A cast lid on a robot's upper arm must keep out dust and splashing coolant. Its flat rim is only about 3.4 mm wide and 300 mm long overall: about 60 mm in outer radius at the top, 50 mm round a centre 192 mm lower, nearly straight between. Six screws sit in 12 mm wide lugs, about 51, 46 and 43 mm to each side at 45, 125 and 193 mm below the upper centre. Steel rings 6 mm across round the screws hold the faces 1 mm apart. The upper arc has no screw, and the lid's 3.5 mm wall must not be bent. Fitters open it for service. 600 a year.

The long arc without screws settles the material. Solid rubber would push the thin lid away there before it sealed. Closed-cell foam 1.5 mm thick closes to the 1 mm gap, a third of its height, at roughly 0.3 N per mm of rim. Over some 730 mm of rim that is about 220 N, or 37 N a screw, and the cells still keep water out.

The outline copies the rim and its lugs exactly, so nothing sticks out to be picked at and the narrow rim is used in full.

Six holes of 6 mm fit round the steel rings. The rings, not the foam, then take the screws' clamping force. They lie loose in the soft strip and cannot hold it up, and its upper arc, which stands some 105 mm above the nearest screws, would flop off the rim. So a thin film of contact adhesive between the lugs holds the strip to the lid, and the six screws, put through the lid first, carry the rings while the lid goes on.

It is die cut flat, in one piece, so there is no joint to leak. The shape is symmetrical and can go in either way up.

CAD program (build123d, mm):

```python
"""Upper arm gasket."""

from functools import cache
from math import ceil, cos, radians, sin, tan
from typing import NamedTuple
from build123d import *

def polar(r, angle, u=0, v=0):
    return u + r * cos(radians(angle)), v + r * sin(radians(angle))


def both(spots):
    return [(way * u, v) for u, v in spots for way in (1, -1)]


COVER_WALL = 3.5
STOCK = 2
DRAFT = 2
FOAM_SHEET, SEAM_GAP = 1.5, 1  # a cast cover has long runs of rim without a screw, so its gasket is closed-cell foam: 0.3 N on a mm of rim squeezes it by a third, and bends the cover by 0.02
LIMITER = {3: (3.2, 5), 4: (4.2, 6)}  # a steel ring in the foam round each screw sets that gap: bore and outside
PITCH = {3: 0.5, 4: 0.7, 5: 0.8, 6: 1, 8: 1.25, 10: 1.5}
CLEAR = {3: 3.4, 4: 4.5, 5: 5.5, 6: 6.6, 8: 9, 10: 11, 12: 13.5}
COVER_LUG = 4.5


def arc(x, z, radius, start, end, edge, full):
    """Outline rows along an arc. A row is x, z, the outline's heading there, how far the rounded edge reaches in, and how full it is (0.7 an ellipse, 2 nearly square)."""
    steps = ceil((end - start) / 75)
    return [(*polar(radius, a, x, z), a + 90, edge, full) for a in (start + (end - start) * k / steps for k in range(steps + 1))]


CHEEK_HALF, CHEEK_SEAM = 119, 92
CHEEK_ROWS = [*arc(0, 0, 66, -3, 183, 27, 1.9), (-58, -125, 272, 25, 1.9), *arc(0, -192, 56, 182, 358, 27, 1.8), (58, -125, 88, 25, 1.9)]  # x and z from the rim's upper centre
CHEEK_COVER_SCREWS = both([(60, -46), (55, -125), (53, -193)])
NEAR, FAR, UP, DOWN, FRONT, BACK = "-Y", "+Y", "+Z", "-Z", "+X", "-X"
WAYS = {NEAR: (0, -1, 0), FAR: (0, 1, 0), UP: (0, 0, 1), DOWN: (0, 0, -1), FRONT: (1, 0, 0), BACK: (-1, 0, 0)}


def point(side, spot, level):
    u, v = spot
    return Vector(*{"X": (0, u, v), "Y": (u, 0, v), "Z": (u, v, 0)}[side[1]]) + Vector(WAYS[side]) * level


def plane(side, spot=(0, 0), level=0):
    return Plane(point(side, spot, level), x_dir=(0, 1, 0) if side[1] == "X" else (1, 0, 0), z_dir=WAYS[side])


def at(side, spots, level):
    return [plane(side, spot, level).location for spot in spots]


def eased(outline):
    """An outline of points (radius, z) or (radius, z, chamfer), with its chamfers drawn."""
    points = []
    for before, (r, z, *size), after in zip(outline[-1:] + outline[:-1], outline, outline[1:] + outline[:1]):
        steps = [(Vector(other[:2]) - Vector(r, z)).normalized() * size[0] for other in (before, after)] if size else [Vector()]
        points += [(r + step.X, z + step.Y) for step in steps]
    return points


def turned(outline):
    """A solid of revolution about z."""
    with BuildPart() as part:
        with BuildSketch(Plane.XZ):
            Polygon(*eased(outline), align=None)
        revolve(axis=Axis.Z)
    return part.part


def slab(side, first, second, low, high, corner=0):
    """A block between two corners and two levels."""
    middle, size = [(a + b) / 2 for a, b in zip(first, second)], [abs(a - b) for a, b in zip(first, second)]
    with BuildPart() as part:
        with BuildSketch(plane(side, middle, low)):
            RectangleRounded(*size, corner) if corner else Rectangle(*size)
        extrude(amount=high - low)
    return part.part


def bar(side, first, second, d, low, high, draft=0):
    """A block with round ends, from one spot to another."""
    flat = plane(side, level=low)
    a, b = (flat.to_local_coords(point(side, spot, low)) for spot in (first, second))
    with BuildPart() as part:
        with BuildSketch(flat):
            SlotCenterPoint((a + b) / 2, b, d)
        extrude(amount=high - low, taper=draft)
    return part.part


class Land(NamedTuple):
    """A flat between two corners. corner: the radius of a pocket's corners; without one the cutter runs out lengthwise, or crosswise. cored: a window that is cast under size."""

    name: str
    side: str
    first: tuple
    second: tuple
    top: float
    floor: float
    corner: float = 0
    crosswise: bool = False
    cored: bool = False

    def solids(self):
        return [slab(self.side, self.first, self.second, self.floor, self.top, self.corner)]


class Holes(NamedTuple):
    """Holes of kind "drill", "tap" or "ream". Under a blind thread or dowel the drill goes on."""

    name: str
    side: str
    spots: list
    d: float
    top: float
    floor: float
    kind: str = "drill"
    blind: bool = False
    pitch: float = None

    @property
    def lead(self):
        return self.pitch or PITCH[self.d]

    @property
    def drill(self):
        return round(self.d - self.lead, 2) if self.kind == "tap" else round(self.d - 0.2 * (self.kind == "ream"), 1)

    @property
    def drilled_to(self):
        return self.floor - self.blind * (2 * self.lead if self.kind == "tap" else 1)

    def solids(self):
        r, core = self.d / 2, self.drill / 2
        end = [(0, self.drilled_to - core * tan(radians(20))), (core, self.drilled_to), (core, self.floor)] if self.blind else [(0, self.floor)]
        tool = turned([*end, (r, self.floor), (r, self.top), (0, self.top)])
        return [place * tool for place in at(self.side, self.spots, 0)]


class Notches(NamedTuple):
    """Straight slots, each from its first spot to its second."""

    name: str
    side: str
    runs: list
    d: float
    top: float
    floor: float

    def solids(self):
        return [bar(self.side, *run, self.d, self.floor, self.top) for run in self.runs]


def machined(blank, features):
    with BuildPart() as part:
        add(blank)
        for feature in features:
            add(feature.solids(), mode=Mode.SUBTRACT)
    return part.part


def spans(rows, insets, y):
    """The closed outline through the rows, moved inward and laid at y, as cubic spans."""
    nodes = [(Vector(x, y, z) + Vector(-sin(radians(h)), 0, cos(radians(h))) * inset, Vector(cos(radians(h)), 0, sin(radians(h)))) for (x, z, h, *_), inset in zip(rows, insets)]
    out = []
    for (a, u), (b, v) in zip(nodes, nodes[1:] + nodes[:1]):
        handle = (b - a).length / 3 / cos(radians(u.get_angle(v)) / 4) ** 2
        out.append([a, a + u * handle, b - v * handle, b])
    return out


def pillow(rows, half, wall=0, start=0):
    """A body with the rows' outline at y = start, which rises with draft and rounds over into a flat at y = half.
    From start = 0 it has both halves. With a wall it is the room inside."""
    top = half - wall
    lean = wall + (top - start) * tan(radians(DRAFT))
    nets = [spans(rows, [wall] * len(rows), start), spans(rows, [lean] * len(rows), top), spans(rows, [max(row[3], lean + 1) for row in rows], top)]
    fullness = [(a[4], a[4], b[4], b[4]) for a, b in zip(rows, rows[1:] + rows[:1])]
    faces = [Face.make_bezier_surface([net[k] for net in nets], [[1] * 4, list(full), [1] * 4]) for k, full in enumerate(fullness)]
    rim, crown = (Face(Wire([Edge.make_bezier(*span) for span in net])) for net in (nets[0], nets[2]))
    faces.append(crown)
    return Solid(Shell(faces + ([rim] if start else [face.mirror(Plane.XZ) for face in faces])))


def outward(body, side, level):
    """What lies beyond a level."""
    return body & slab(side, (-900, -900), (900, 900), level, 900)


def rim_of(cover, side):
    return cover.faces().sort_by(Axis((0, 0, 0), WAYS[side]))[0]


def seam_screws(body, side, level, near, m, margin=3.8):
    """The screws of a cover: each stands just inside the seam's outline, nearest to a given spot, with its notch running outward.
    A third number sets it deeper, where the cover runs out flat, or further out, where the rim is narrow."""
    outline = rim_of(outward(body, side, level), side).outer_wire()
    middle, runs = outline.bounding_box().center(), []
    for u, v, *deeper in near:
        spot = u, v
        edge = outline.edges().sort_by_distance(point(side, spot, level))[0]
        on = edge.closest_points(point(side, spot, level))[0]
        out = edge.tangent_at(on).cross(Vector(WAYS[side]))
        out *= 1 if out.dot(on - middle) > 0 else -1
        runs.append([tuple(round(c, 1) for c, axis in zip(on + out * reach, "XYZ") if axis != side[1]) for reach in (-CLEAR[m] / 2 - margin - sum(deeper), m + 2)])
    return runs


@cache
def cheek_cover_runs():
    return seam_screws(pillow(CHEEK_ROWS, CHEEK_HALF), NEAR, CHEEK_SEAM + SEAM_GAP, CHEEK_COVER_SCREWS, 4)


def cover_mould(skin, room, side, seam, runs, m):
    """A cover as cast: its outside with stock on the rim, and its room, which leaves a lug at each screw."""
    return skin, room.cut(*(bar(side, *run, CLEAR[m] + 7.5, seam - 5, seam + 40, -DRAFT) for run in runs))


def hollowed(outside, room):
    return outside.cut(room)


def cover_features(side, seam, runs, m, first, second):
    rim, other = seam + SEAM_GAP, {NEAR: FAR, FAR: NEAR, BACK: FRONT}[side]
    return [
        Land("rim", other, first, second, STOCK + 0.5 - rim, -rim),
        Holes("screw holes", other, [run[0] for run in runs], CLEAR[m], 0.2 - rim, -rim - COVER_LUG - 0.5),
        Notches("screw notches", side, runs, 2 * m, rim + (27 if m == 4 else 22), rim + COVER_LUG),
    ]


@cache
def upper_arm_cover_casting():
    skin = outward(pillow(CHEEK_ROWS, CHEEK_HALF), NEAR, CHEEK_SEAM + SEAM_GAP - STOCK)
    return cover_mould(skin, pillow(CHEEK_ROWS, CHEEK_HALF, COVER_WALL), NEAR, CHEEK_SEAM, cheek_cover_runs(), 4)


def upper_arm_cover_features():
    return cover_features(NEAR, CHEEK_SEAM, cheek_cover_runs(), 4, (-70, -256), (70, 70))


@cache
def make_upper_arm_cover():
    return machined(hollowed(*upper_arm_cover_casting()), upper_arm_cover_features())


cover = make_upper_arm_cover()
side = NEAR
runs = cheek_cover_runs()
m = 4

rim = rim_of(cover, side)
flat = plane(side, level=rim.center().dot(Vector(WAYS[side])))
with BuildPart() as part:
    extrude(flat.to_local_coords(rim), amount=FOAM_SHEET, dir=(0, 0, 1))
    with Locations(*(tuple(flat.to_local_coords(point(side, run[0], 0)))[:2] for run in runs)):
        Hole(LIMITER[m][1] / 2, 2 * FOAM_SHEET)

result = part.part
```
